In a drone's battery pack, the plus of the top two cells has to reach the protection board. Datum: midway between the two cell axes, on the face of the plus caps.

- Cell axes lie 21.9 mm apart, side by side. The caps are 10 mm across, and the strip is spot welded to them.
- The can round each cap is the cell's minus. A fish paper ring, 20.5 mm outside, 11 mm inside and 0.25 mm thick, covers its shoulder, flush with the cap.
- The board stands parallel to the caps, its near face 1.8 mm away, and is 1.6 mm thick. It can have a slot to suit, with its lower edge 5.5 mm above the datum; the joint is soldered on the far face.
- Current of both cells together: 24 A in hover, 110 A for 5 s, then up to 90 A.
- 300 a year.

The weld lies flat on the caps and the solder joint is 3.4 mm away through a board, so the strip is one piece with a bent tab. I laser-cut it from 0.3 mm copper, thin enough to spot weld by laser and to bend tightly.

The flat part is 30 x 8 mm and covers most of both caps. Between them it crosses the shoulders of both cans, so the paper rings must be on before it is welded: without them it can short the cells. The tab is 16 mm wide, folds 5.5 mm above the cell axes and ends 1 mm beyond the board, which leaves an edge to solder.

The tab's section is 4.8 mm², so hover puts 5 A/mm² through it. At 110 A each half of the strip carries 55 A through 2.4 mm². Over at most 11 mm that is 0.08 mΩ, or 0.24 W. Nickel, the usual strip for cells, would lose about four times as much.

The model, in FreeCAD:

```python
"""Terminal strip."""

import math

import FreeCAD as App
import Part
from FreeCAD import Vector

TAIL_Y = -66.5
BOARD_T = 1.6
CELL_L = 70.2
CASE_WALL = 1.2
CASE_END_ROOM = 1.5
CELL_Y = (TAIL_Y + CASE_WALL + CASE_END_ROOM, TAIL_Y + CASE_WALL + CASE_END_ROOM + CELL_L)
STRIP_W, STRIP_H, STRIP_T, STRIP_CORNER_R, TAB_W, TAB_PROUD = 30, 8, 0.3, 1, 16, 1
GUARD_Y = CELL_Y[1] + 1.8
TAB_END_Y = GUARD_Y + BOARD_T + TAB_PROUD
TERMINAL_TAB = (5.5, TAB_END_Y - CELL_Y[1])  # from the cells' axes to the bend, and from there through the board


def end_strip(neck, reach):
    """Joins the two cells at an end of the chain; its tab is bent up at y = neck, and goes through the protection board."""
    strip = Part.makeBox(STRIP_W, STRIP_H, STRIP_T, Vector(-STRIP_W / 2, -STRIP_H / 2, 0))
    corners = [e for e in strip.Edges if e.BoundBox.ZLength > STRIP_T / 2]
    strip = strip.makeFillet(STRIP_CORNER_R, corners)

    def point(y, z):
        return Vector(-TAB_W / 2, y, z)

    # both sides of the bend share one centre
    bend_y, bend_z = neck - STRIP_T, 2 * STRIP_T

    def on_bend(radius):
        return point(bend_y + radius * math.sqrt(0.5), bend_z - radius * math.sqrt(0.5))

    side = [
        Part.LineSegment(point(0, 0), point(bend_y, 0)),
        Part.Arc(point(bend_y, 0), on_bend(2 * STRIP_T), point(neck + STRIP_T, bend_z)),
        Part.LineSegment(point(neck + STRIP_T, bend_z), point(neck + STRIP_T, reach)),
        Part.LineSegment(point(neck + STRIP_T, reach), point(neck, reach)),
        Part.LineSegment(point(neck, reach), point(neck, bend_z)),
        Part.Arc(point(neck, bend_z), on_bend(STRIP_T), point(bend_y, STRIP_T)),
        Part.LineSegment(point(bend_y, STRIP_T), point(0, STRIP_T)),
        Part.LineSegment(point(0, STRIP_T), point(0, 0)),
    ]
    tab = Part.Face(Part.Wire([s.toShape() for s in side])).extrude(Vector(TAB_W, 0, 0))
    return strip.fuse(tab).removeSplitter()


result = end_strip(*TERMINAL_TAB)
Part.show(result)
```
